Guide for the towing pin of a small robot; it alone takes the pin's side load.

- Seat: a 22 mm bore in an aluminium housing, entered from below, ending at a shoulder with a 20 mm opening.
- Pin: smooth stainless steel, 16 mm, sliding 15 mm along the same axis, a few dozen times a day, without grease.
- The pin's 21 mm collar must come to rest 20.5 mm below the shoulder, pushed up by a spring of about 3 N.
- Side load: 200 N on the pin, 25.5 mm above the shoulder.
- Indoor dust; a felt ring above keeps out the worst.
- It must stay put when the pin is pulled down.

Dry sliding on stainless steel suits acetal, turned with bore and outside in one chucking so that they run true.

The sleeve is 20.5 mm long, so its lower face is also the pin's upper stop. The 200 N acts 46 mm above that face. Even if only 5 mm of the bore bears at each end, with 15.5 mm between the middles of the two bands, the upper one carries 200 × 43.5/15.5 = 561 N. That is 561/(16 × 5) = 7.0 MPa on average, which acetal bears easily.

The outside is 22.08 mm and knurled, for a press fit in the 22 mm seat; its upper end tapers over 1 mm to start it straight. Pressing closes the bore by about 0.1 mm, so it is turned to 16.3 and leaves roughly 0.2 mm for the pin. A bore turned to the final clearance would tighten in the housing.

The part in build123d (millimetres):

```python
"""Dock sleeve. Knurled, and pressed up to a shoulder; its foot is the pin's upper stop.

The foot lies at z = 0, and the shoulder at z = SLEEVE_L. PIN_COLLAR_Z, DOCK_LIP_Z and SLEEVE_TOP are heights above the floor on which the robot stands.
"""

from build123d import *

PIN_D = 16
PIN_COLLAR_Z = (87, 89)
DOCK_LIP_Z = 111.5
DOCK_BORE = 22
WIPER_T = 2
SLEEVE_TOP = DOCK_LIP_Z - WIPER_T
SLEEVE_L = SLEEVE_TOP - PIN_COLLAR_Z[1]


def half_section(points):
    """A section of (radius, z) points, to be revolved about Z."""
    with BuildSketch(Plane.XZ) as s:
        with BuildLine():
            Polyline(*points, close=True)
        make_face()
    return s.sketch


SLEEVE_PROFILE = [(DOCK_BORE / 2 + 0.04, 0), (DOCK_BORE / 2 + 0.04, SLEEVE_L - 1), (DOCK_BORE / 2 - 0.4, SLEEVE_L)]
SLEEVE_BORE = PIN_D + 0.3  # closes by 0.1 when pressed in

with BuildPart() as p:
    revolve(half_section([(SLEEVE_BORE / 2, 0), *SLEEVE_PROFILE, (SLEEVE_BORE / 2, SLEEVE_L)]), Axis.Z)

result = p.part
```
